Inside a sealed 225 × 385 mm case, this carries about 3 kg of aircraft switchgear through a 9 g stop. From the case's middle (x short, y long), M4 bosses 3.5 mm high stand at (±95, ±84) and (0, ±176); corner pillars fill everything beyond x 98.5 with y 178.5.

M6 insulators stand at (-18, ±36), (6, ±36), (-45, ±76), (-45, ±116), (57, ±56) and (57, ±96). M4 units fix at (-100, ±152), (-28, ±152), (28, ±156), (84, ±156), (90, 24) and (42, -24). Board standoffs press into 4.2 mm holes at x -103 and -39, y ±8 and ±56. A radar at (66, 0) looks down through a 44 mm opening. Make 50 a year.

Everything stands on one level, so a flat laser-cut sheet does the job, with all 37 openings cut in one setting. 5052-H32 is light, and needs no coating inside a sealed case.

At 9 g the 3 kg pull with 265 N, or 44 N at each of the six bosses. A 1.9 mm sheet is ample for that.

The sheet measures 219 × 379 mm, which leaves 3 mm to each wall. A 12 mm square is missing at each corner, so that it drops past the pillars with 1 mm to spare.

Insulators and units are screwed from below before the plate goes into the case. An M6 button head is 3.3 mm high, and so just fits under the plate on its 3.5 mm bosses. M6 holes are 6.6 mm and M4 holes 4.5 mm, enough to line up bought parts.

The model, in build123d:

```python
"""Mounting plate."""

import math
from collections import namedtuple
from build123d import *

Z = Vector(0, 0, 1)
LEFT, RIGHT = -1, 1
SIDES = {LEFT: "Left", RIGHT: "Right"}
STOUT = 1.9
CLEAR = {3: 3.4, 4: 4.5, 5: 5.5, 6: 6.6, 8: 9}
CASE = (230, 390, 112)
CASE_WALL = 2.5
PILLAR_D = 15
LID_SCREWS = (212, 372)
CASE_BOSSES = [(x, side * y) for side in SIDES for x, y in ((-95, 84), (0, 176), (95, 84))]
PLUS_X = 6
MINUS_X = -18
INSULATOR_Y = 36
FEED_Y, MAIN_Y = (56, 76, 96, 116), (166, 138)  # the four wires of each arm; a pack's plus and minus
CONTACTOR_X = -64
CONTACTOR_EARS = 72
FUSE_SPAN = 51
BOARD_X = -71
BOARD_Y = 32
BOARD_HOLES = (64, 48)
CONVERTER_X = 56
CONVERTER_Y = 156
RADAR_X = 66
RADAR_WINDOW = 44
Turn = namedtuple("Turn", "entry middle exit before after angle radius")


def turns(corners, radii):
    """The arc that rounds each inner corner of a polyline."""
    corners, found = [Vector(c) for c in corners], []
    for a, b, c, radius in zip(corners, corners[1:], corners[2:], radii):
        before, after = (b - a).normalized(), (c - b).normalized()
        half = math.radians(before.get_angle(after)) / 2
        reach, inward = radius * math.tan(half), (after - before).normalized()
        found.append(Turn(b - before * reach, b + inward * radius * (1 / math.cos(half) - 1), b + after * reach, before, after, math.degrees(2 * half), radius))
    return found


def outline(points, plane=Plane.XY):
    """A closed outline (u, v), rounded at each corner that carries a radius."""
    corners = [Vector(p[0], p[1]) for p in points]
    pieces = []
    for k, p in enumerate(points):
        turn = turns([corners[k - 1], corners[k], corners[(k + 1) % len(corners)]], [p[2]])[0] if len(p) > 2 and p[2] else None
        pieces.append((turn.entry, turn.exit, turn.middle) if turn else (corners[k], corners[k], None))
    edges = []
    for (entry, leave, middle), following in zip(pieces, pieces[1:] + pieces[:1]):
        edges += [Edge.make_three_point_arc(entry, middle, leave)] if middle is not None else []
        edges += [Edge.make_line(leave, following[0])] if (following[0] - leave).length > 1e-6 else []
    face = Face(Wire(edges))
    return plane * (face if face.normal_at().Z > 0 else -face)


def grid(length, width):
    return [(u * length / 2, v * width / 2) for u, v in ((1, 1), (-1, 1), (-1, -1), (1, -1))]


def punch(centres, d):
    with Locations(*[(p[0], p[1]) for p in map(tuple, centres)]):
        Circle(d / 2, mode=Mode.SUBTRACT)


def fold(blank, t, bends=()):
    """Adds the blank to the part, folded at each bend; a flange's own bends are listed before its root."""
    rest, flanges = blank.faces()[0], []
    for bend in bends:
        near, far = (Plane(bend.at + bend.out * s * bend.allowance / 2, z_dir=bend.out) for s in (-1, 1))
        solids = [Solid.extrude(face, Z * t) for face in rest.split(far, Keep.TOP).faces()]
        solids += [s for root, group in flanges if (root - bend.at).dot(bend.out) > 0 for s in group]
        flanges = [(root, group) for root, group in flanges if (root - bend.at).dot(bend.out) <= 0]
        rest = rest.split(near, Keep.BOTTOM).faces()[0]
        seams = [e for e in rest.edges() if all(abs((e @ u - near.origin).dot(bend.out)) < 1e-5 for u in (0, 0.5, 1))]
        knuckles = [Solid.revolve(Face.extrude(e, Z * t), abs(bend.angle), bend.hinge) for e in seams]
        flanges.append((bend.at, knuckles + [bend.flap * s for s in solids]))
    extrude(rest, t, dir=Z)
    for _, group in flanges:
        add(group)


WAYS = {"front": -1, "rear": 1}
PLUS_Y = {"front": FEED_Y[1::2], "rear": FEED_Y[::2]}
POSTS = {"Minus insulator": [(MINUS_X, side * INSULATOR_Y) for side in SIDES], "Plus insulator": [(PLUS_X, side * INSULATOR_Y) for side in SIDES],
         "Fuse post": [(PLUS_X + way * FUSE_SPAN, side * y) for end, way in WAYS.items() for side in SIDES for y in PLUS_Y[end]]}
CONTACTOR_HOLES, CONVERTER_HOLES, RADAR_HOLES = [(way * CONTACTOR_EARS / 2, 0) for way in (-1, 1)], [(-28, 0), (28, 0)], grid(48, 48)[::2]
UNITS = {"Contactor": ([(CONTACTOR_X, side * sum(MAIN_Y) / 2) for side in SIDES], CONTACTOR_HOLES),
         "Converter": ([(CONVERTER_X, side * CONVERTER_Y) for side in SIDES], CONVERTER_HOLES), "Radar": ([(RADAR_X, 0)], RADAR_HOLES)}
UNIT_SCREWS = [(x + u, y + v) for centres, holes in UNITS.values() for x, y in centres for u, v in holes]
BOARD_SCREWS = [(BOARD_X + x, side * BOARD_Y + y) for side in SIDES for x, y in grid(*BOARD_HOLES)]


def flat_mounting_plate():
    (x, y), (u, v) = (size / 2 - CASE_WALL - 3 for size in CASE[:2]), ((size - PILLAR_D) / 2 - 1 for size in LID_SCREWS)  # its corners clear the case's pillars
    with BuildSketch() as blank:
        add(outline(quartered([(x, v, 3), (u, v, 6), (u, y, 3)])))
        for centres, d in ((sum(POSTS.values(), []), CLEAR[6]), (UNIT_SCREWS + CASE_BOSSES, CLEAR[4]), (BOARD_SCREWS, 4.2), ([(RADAR_X, 0)], RADAR_WINDOW)):
            punch(centres, d)
    return blank.sketch


def quartered(quarter):
    """A whole outline from its corners in the first quadrant."""
    upper = quarter + [(-p[0], *p[1:]) for p in quarter[::-1]]
    return upper + [(p[0], -p[1], *p[2:]) for p in upper[::-1]]


with BuildPart() as part:
    fold(flat_mounting_plate(), STOUT)

result = part.part
```
